The underside of a robot's head is open round its vertical slide, and this part closes it against fingers. Depths count forward from the rear face of the head's back plate, which has M3 threads in its lower edge 4 mm forward and 32 mm to each side of the middle. The sheet cover round the head is 87 mm wide inside, ends 61.5 mm forward and has 2.5 mm inside corners. The slide is 60 mm wide and passes from 31 to 41 mm. A stop screw's head stands 5 mm proud of its front; it stays below this part in use, but this part passes over it when it is fitted. The screwdriver's foot, 76 mm wide and 87 mm deep, is then screwed under the slide's lower end. On an overrun the slide's shoulder fillets dip to this part's level and reach 34 mm from the middle. No load acts. Make 200 a year.

With no load to carry, a flat 1.5 mm sheet of DC01 does the job. It is laser cut, tumbled and powder coated.

The outline is 86 x 61 mm with 2.5 mm corners, which follows the inside of the cover with 0.5 mm of air, so the cover can be lifted off without touching the guard. The opening is 77 x 18 mm. Its half width of 38.5 mm clears the slide's shoulder fillets on an overrun by more than 4 mm. It leaves 2 mm behind the slide and 6 mm in front, where the stop screw's 5 mm head has to pass.

The strips beside the opening are only 4.5 mm wide. They hold nothing but the guard's own front edge. Two 3.4 mm holes near the rear fix it to the back plate from below. The ring is closed, so it comes off only over the slide's lower end, once the screwdriver's foot is unscrewed from it.

The part in build123d (millimetres):

```python
"""Head guard. Its upper face is z = 0, forward is -y, and the back plate's rear face lies at y = 406."""

from build123d import *

THIN = 1.5
WEB = 8
SEAT = 1                        # depth of the rails' seats
RAIL15 = dict(w=15, h=12.5, screw=4, sink=5.3, block_w=34, block_l=57, top=24, under=4.5, holes=(26, 26), thread=4, nipple=(5, 5.7, 18.5))      # grease nipple: diameter, length, height
LOW = RAIL15["top"] - SEAT
CARRIAGE_T = 10
HEAD_W = 90
HEAD_FRONT = 343
HEAD_STEP_Y = 406
HEAD_BEND = 2.5
Z_FACE_Y = HEAD_STEP_Y - WEB
SLIDE_Y = Z_FACE_Y - LOW
SLIDE_W = 60
GUARD_SCREW_X = 32
CLEAR = {3: 3.4, 4: 4.5, 5: 5.5, 6: 6.6}
SIDES = (-1, 1)
HEAD_INNER = HEAD_W / 2 - THIN

# Shuts the head's underside round the slide
with BuildPart() as guard:
    with BuildSketch():
        with Locations((0, (HEAD_FRONT + THIN + 0.5 + HEAD_STEP_Y) / 2)):
            RectangleRounded(2 * HEAD_INNER - 1, HEAD_STEP_Y - HEAD_FRONT - THIN - 0.5, HEAD_BEND)
        with Locations((0, SLIDE_Y - 7)):
            RectangleRounded(SLIDE_W + 17, CARRIAGE_T + 8, 1, mode=Mode.SUBTRACT)
        with Locations(*[(s * GUARD_SCREW_X, Z_FACE_Y + WEB / 2) for s in SIDES]):
            Circle(CLEAR[3] / 2, mode=Mode.SUBTRACT)
    extrude(amount=-THIN)

result = guard.part
```
